The robot's battery is changed from underneath, and this part closes the hole and carries the pack. The opening in the chassis floor is 238 x 180, with the battery over its middle. Round it, on a 260 x 150 rectangle about the same middle, are four M6 threads that face down. The shell below is cut away 282 x 206.

The pack weighs 7.2 kg and stands in a tray. Tray and hold-down strap are both screwed down from above, with M6 at 105 either side of the middle on the long centre line. Pack, tray and strap must come down together with your part. Reckon with jolts of 3 g, stones and wash water. Ten a year.

A flat plate under the floor does both jobs: plug and four screws out, and the battery comes down on it.

At 3 g the pack weighs 7.2 x 9.81 x 3 = 212 N. Even if all of it sat at mid-span between screws 260 apart, the moment would be 13.8 N m. On a plate 202 wide and 3.42 thick that is 35 MPa, little for aluminium 5052. So the plate needs no ribs or bends and is simply laser cut, which suits ten a year.

It measures 278 x 202, which covers the opening by 20 at the ends and 11 at the sides and leaves 2 all round to the shell. The corners are rounded to 6. Four 6.6 holes match the floor's threads. Two 8.7 holes take pressed-in M6 nuts for tray and strap, so nobody has to hold a nut underneath.

Fitted dry, the plate wouldn't keep wash water out. It would meet the floor metal to metal, and along the sides, with 260 between screws, the pack's weight alone can bow it by up to 0.55. So it goes on with a bead of non-setting sealant, 5 wide and 2 high, which fills that gap. The bead runs round the opening and inside the screws, where the ends leave 7.7 between opening and screw holes, and is renewed each time the battery has been out. Medium threadlocker on all six screws closes their threads to water.

The model, in build123d:

```python
"""Belly plate. The battery comes out on it, downward between the wheels."""

from build123d import *

CUT = Mode.SUBTRACT
BOTH = (-1, 1)
CLEAR = {3: 3.4, 4: 4.5, 5: 5.5, 6: 6.6, 8: 9}
CHASSIS_T = 3.42
STRAP_SCREW_X = 105
BELLY = (278, 202)
BELLY_PITCH = (260, 150)


def corners(width, height):
    return [(sx * width / 2, sy * height / 2) for sx in BOTH for sy in BOTH]


def pair(pitch, y=0, x=0):
    return [(x + s * pitch / 2, y) for s in BOTH]


def boss(d, z0, z1, at=((0, 0),), plane=Plane.XY, mode=Mode.ADD):
    with Locations(*[plane.location * Pos(x, y, (z0 + z1) / 2) for x, y in at]):
        Cylinder(d / 2, abs(z1 - z0), mode=mode)


def bore(d, z0, z1, at=((0, 0),), plane=Plane.XY):
    boss(d, z0, z1, at, plane, CUT)


def outline(points, radius=0, plane=Plane.XY):
    """A polygon with rounded corners, facing along the plane's normal."""
    area = sum(a[0] * b[1] - a[1] * b[0] for a, b in zip(points, [*points[1:], points[0]]))
    with BuildSketch(plane) as sketch:
        Polygon(*(points if area > 0 else points[::-1]), align=None)
        if radius:
            fillet(sketch.vertices(), radius)
    return sketch.sketch


def oblong(x0, x1, y0, y1, radius=0, plane=Plane.XY):
    return outline([(x0, y0), (x1, y0), (x1, y1), (x0, y1)], radius, plane)


def slab(width, height, z0, z1, radius=0, mode=Mode.ADD):
    extrude(oblong(-width / 2, width / 2, -height / 2, height / 2, radius, Plane.XY.offset(z0)), z1 - z0, mode=mode)


STRAP_SCREWS = pair(2 * STRAP_SCREW_X)

with BuildPart() as plate:
    slab(*BELLY, 0, CHASSIS_T, 6)  # bedded on the floor in non-setting sealant, which isn't drawn
    bore(CLEAR[6], 0, CHASSIS_T, corners(*BELLY_PITCH))
    bore(8.7, 0, CHASSIS_T, STRAP_SCREWS)

result = plate.part
```
